A short upright shaft joins a hand knob above a cabinet's roof to a gear below it. Heights are from the gear's underside.

- Gear: aluminium, 5 mm thick, 8 mm bore. It must neither turn on the shaft nor slip off downward, and is timed to the knob in a jig.
- Below the gear, a filter wheel turns 2.5 mm away.
- Bearing: an 8 mm bore in an aluminium plate, from 5.5 to 11.9 mm. The shaft is put in from below, with the gear already on it.
- Knob: 8 mm bore, from 13.6 to 33.1 mm. An M4 set screw at 26.1 mm holds it and must fix its angle. The shaft should not stand out of the knob.
- Torque: 120 N mm, from 5 N at the knob's 24 mm radius against a stop.
- Motion: 90° back and forth, by hand.
- Room air, 5 to 40 °C; 300 a year.

Steel suits this shaft because its knurl has to bite into an aluminium gear. Free-cutting 11SMnPb30 turns easily; the shaft is turned and knurled, gets its flat on the mill, and is blackened.

From below, it starts with a head of 12 x 1.5 mm that keeps the gear from slipping off. The head leaves 1 mm to the filter wheel. Then comes a knurl, 8.08 mm across and 4.5 mm long, pressed into the 8 mm bore. At a radius of 4 mm it passes on 120 / 4 = 30 N.

The rest is 7.96 mm, which turns in the plate with 0.04 mm of play and lets the shaft pass up through it with the gear in place.

The top 11 mm have a flat, 3.2 mm from the axis. The set screw lands 4.5 mm above its lower end and fixes the knob's angle. Below the flat, the full round centres the knob over 8 mm. The shaft ends 0.5 mm below the knob's top.

The part in FreeCAD (millimetres):

```python
"""Knob shaft."""

import FreeCAD as App
import Part
from FreeCAD import Vector

T = 1.21
ROOF = 446
KNOB_HIGH = 12.5
RING_HIGH = 7
RING_LIFT = 0.5
GEAR_PLATE = (160, 76, 6.35)
GEAR_THICK = 5
BORE = 8
SHAFT_D = 7.96
SHAFT_HEAD = (12, 1.5)
SHAFT_FLAT = 3.2
FLAT_LONG = 11
KNURL = 0.08
WHEEL_THICK = 4
HUB_COLLAR = (20, 2.5)
AXLE = 12
PLATE_Z = ROOF - T - GEAR_PLATE[2]
WHEEL_Z = PLATE_Z - AXLE
GEAR_Z = WHEEL_Z + WHEEL_THICK + HUB_COLLAR[1]
KNOB_Z = ROOF + RING_LIFT + RING_HIGH
SHAFT_LONG = KNOB_Z + KNOB_HIGH - 0.5 - GEAR_Z


def turned(points):
    """A solid of revolution about z from (radius, z) points."""
    wire = Part.makePolygon([Vector(x, 0, z) for x, z in points + points[:1]])
    return Part.Face(wire).revolve(Vector(0, 0, 0), Vector(0, 0, 1), 360)


head, knurl, r = SHAFT_HEAD[0] / 2, (BORE + KNURL) / 2, SHAFT_D / 2
shaft = turned([(0, -SHAFT_HEAD[1]), (head, -SHAFT_HEAD[1]), (head, 0), (knurl, 0), (knurl, GEAR_THICK - 0.5), (r, GEAR_THICK),
                (r, SHAFT_LONG - 0.5), (r - 0.5, SHAFT_LONG), (0, SHAFT_LONG)])
flat = Part.makeBox(BORE, BORE, 2 * FLAT_LONG, Vector(-SHAFT_FLAT - BORE, -BORE / 2, SHAFT_LONG - FLAT_LONG))

result = shaft.cut(flat)
Part.show(result)
```
